- Housing of an eight-pin accessory socket that lies on a circuit board, with its mouth facing sideways. Heights are from the board's face.
- Plug: its nose needs an opening 16 mm wide and 5 mm deep, from height 0.9 to 3.1.
- Contacts: eight metal strips at 2 mm pitch, 1 mm wide and 0.3 mm thick, with undersides at 3.1, along the top of the opening. Their front tips turn up to 3.9 over a length of 1.3 mm. They go in from the front, and their tails are bent down behind.
- A solder tab, 8 mm long and 2.4 mm high, stands against each end.
- Room on the board: 21 mm along the row, tabs included.
- Push on the plug: up to 50 N.
- It must insulate. The contacts are soldered by hand.
- 400 a year.

The housing has to insulate eight contacts and survive careless plugging, which suits a PA6 moulding. PA6 would not survive a reflow oven, but hand soldering spares it that. For 400 a year I wouldn't cut a tool; 2 mm is a common pitch, so a stock moulding does.

It is a block 8.6 x 17.4 x 4 mm. The plug's opening leaves side walls of 0.7 mm and a floor and roof of 0.9 mm. Behind it stays 3.6 mm of solid plastic, where a 50 N push spreads to about 1.4 MPa.

Eight slots, 1 mm wide and 0.3 mm high, run the full length above the opening, so each strip is guided through the solid part and faces the plug in front. At the mouth each slot opens upward in a window 1.3 mm long. The contact's turned-up tip drops into it and can't be pulled through to the rear.

The part in CadQuery (millimetres):

```python
"""Side socket."""

import cadquery as cq

PORT_SIZE = (8.6, 17.4, 4)
PORT_PINS = 8
PORT_PITCH = 2
PORT_MOUTH = (5, 16, 2.2)
CONTACT_W = 1
CONTACT_T = 0.3
UP = (True, True, False)

length, width, height = PORT_SIZE
level = height - 3 * CONTACT_T

mouth = cq.Workplane(
    "XY", origin=((length - PORT_MOUTH[0]) / 2, 0, level - PORT_MOUTH[2])
).box(*PORT_MOUTH, centered=UP)

grooves = (
    cq.Workplane("XY", origin=(0, 0, level))
    .rarray(1, PORT_PITCH, 1, PORT_PINS)
    .box(length, CONTACT_W, CONTACT_T, centered=UP)
)

notches = (
    cq.Workplane("XY", origin=((length - CONTACT_W * 1.3) / 2, 0, level))
    .rarray(1, PORT_PITCH, 1, PORT_PINS)
    .box(CONTACT_W * 1.3, CONTACT_W, height - level, centered=UP)
)

# its mouth faces +x
housing = (
    cq.Workplane("XY")
    .box(length, width, height, centered=UP)
    .cut(mouth)
    .cut(grooves)
    .cut(notches)
)

result = housing
```
